- Carries a soft pressing disc under the plunger of a rivet press and sets its height
- Datum: the plunger's lower end face, tapped 1/4-20 UNC with 17 mm of full thread
- Lock nut: 1/4-20 UNC, 7.1 mm high, jammed against that face
- Disc: plastic, with a flat back 16 mm across and an M5 thread 8.7 mm deep; its back sits 16.1 mm below the datum at the highest setting
- Adjustment: at least 4 mm downward from there, with 6 mm or more of thread still in the plunger
- Load: 1.7 kN of axial push at any setting
- Turned and held with an ordinary spanner
- Dry workshop, handled daily; 3,000 a year

A length of 3/8 inch hexagon bar gives the spanner flats without milling. Free-cutting steel suits the two threads, and zinc plating protects it from handling.

The hexagon is 9 mm long: with the 7.1 mm nut it fills the 16.1 mm between plunger and disc. The upper thread is 21 mm long, so 13.9 mm enters the plunger at the highest setting. Four turns out lower the disc by 5.1 mm and leave 8.8 mm engaged.

Once the stem is screwed out, the push can run through the 4.7 mm relief beside the hexagon: 1.7 kN / 17.3 mm² = 98 MPa, which this steel carries easily.

At the disc, the hexagon's end face takes the force, at about 35 MPa on the plastic. The M5 stud only holds the disc on. It is 7.5 mm long, short of the thread's end, so the shoulder seats first. A relief at each shoulder lets the threads run out.

CAD program (OpenSCAD, mm):

```openscad
// Tool stem, upright: z = 0 is the hexagon's lower end, on the disc's back.
//
// The plunger's lower end face is at z = 16.1 at the highest setting.

$fn = 96;

UNC_D = 6.35;
HEX_LAND = 0.1;
STEM_AF = 9.525;  // 3/8 inch hexagon
STEM_H = 9;
STEM_THREAD_L = 21;
STUD_D = 5;
STUD_L = 7.5;
STEM_RELIEF = [4.7, 2];  // diameter and width
STUD_RELIEF = [3.9, 1.5];
eps = 0.01;

// A length of hexagon bar with its corners chamfered.
module hexagon(flats, height) {
    r = flats / 2 + 1;
    c = 1 + HEX_LAND;
    intersection() {
        cylinder(d = flats / cos(30), h = height, $fn = 6);
        rotate_extrude()
            polygon([
                [0, 0], [r - c, 0], [r, c],
                [r, height - c], [r - c, height], [0, height]
            ]);
    }
}

// A turned end up from z = 0, with a relief at its shoulder.
// The neck starts eps lower, to run into the hexagon.
module stud(d, length, relief) {
    neck_r = relief[0] / 2;
    neck_l = relief[1];
    c = d / 2 - neck_r;
    rotate_extrude()
        polygon([
            [0, -eps], [neck_r, -eps], [neck_r, neck_l], [d / 2, neck_l],
            [d / 2, length - c], [d / 2 - c, length], [0, length]
        ]);
}

union() {
    hexagon(STEM_AF, STEM_H);
    rotate([180, 0, 0]) stud(STUD_D, STUD_L, STUD_RELIEF);
    translate([0, 0, STEM_H]) stud(UNC_D, STEM_THREAD_L, STEM_RELIEF);
}
```
